A loose steel stop ring slides round a greased iron track under a robot's column, and could lift off it in transport. Three of these parts keep it down while it turns 36° either way. Heights count from the track. The ring's edge is at 110 to 110.5 mm radius and its rim is 19 mm thick here; each part stands with its centre at 118.5 mm radius. A dog on the column sweeps over at 26 mm. The blow of the end stop goes elsewhere, so only the ring's own weight and jolts act on these parts. The build rate calls for 1,200 a year.

The part is a headed post, turned from C45 bar and blackened. Its Ø14 stem stands about 1 mm clear of the ring's edge. The stem is 19.8 mm high, so the 19 mm rim has 0.8 mm of play and can't be pinched when the post is screwed tight. The Ø26 head reaches 4.5 mm over the rim. Its top is at 24.5 mm, 1.5 mm under the passing dog.

One M5 screw down the middle is enough for so small a load. Its head lies deep in a Ø10 counterbore, on a seat 10 mm above the track, so a stock 20 mm screw has 10 mm of thread in the iron and nothing stands up into the dog's path.

The part in CadQuery (millimetres):

```python
"""Ring keeper."""

import cadquery as cq

CLEAR = {3: 3.4, 4: 4.5, 5: 5.5, 6: 6.6, 8: 9, 10: 11, 12: 13.5, 16: 17.5, 20: 22}
EDGE = 0.5

DOG_H = 25
STOP_RING_T = DOG_H
STOP_RING_REBATE_Z = 19  # the keepers' heads lie in it, under the path of the column's dog
KEEPER_D = 14
KEEPER_HEAD_D = 26  # its head keeps the stop ring down
KEEPER_HEAD_Z = STOP_RING_REBATE_Z + 0.8
KEEPER_END = STOP_RING_T - 0.5
KEEPER_RECESS_D = 10
KEEPER_RECESS_Z = 10

result = (
    cq.Workplane("XY")
    .circle(KEEPER_D / 2)
    .extrude(KEEPER_HEAD_Z)
    .faces("<Z")
    .edges()
    .chamfer(EDGE)
    .faces(">Z")
    .workplane()
    .circle(KEEPER_HEAD_D / 2)
    .extrude(KEEPER_END - KEEPER_HEAD_Z)
    .edges(cq.selectors.RadiusNthSelector(-1))
    .chamfer(EDGE)
    .faces(">Z")
    .workplane(origin=(0, 0, KEEPER_END))
    .cboreHole(CLEAR[5], KEEPER_RECESS_D, KEEPER_END - KEEPER_RECESS_Z)
)
```
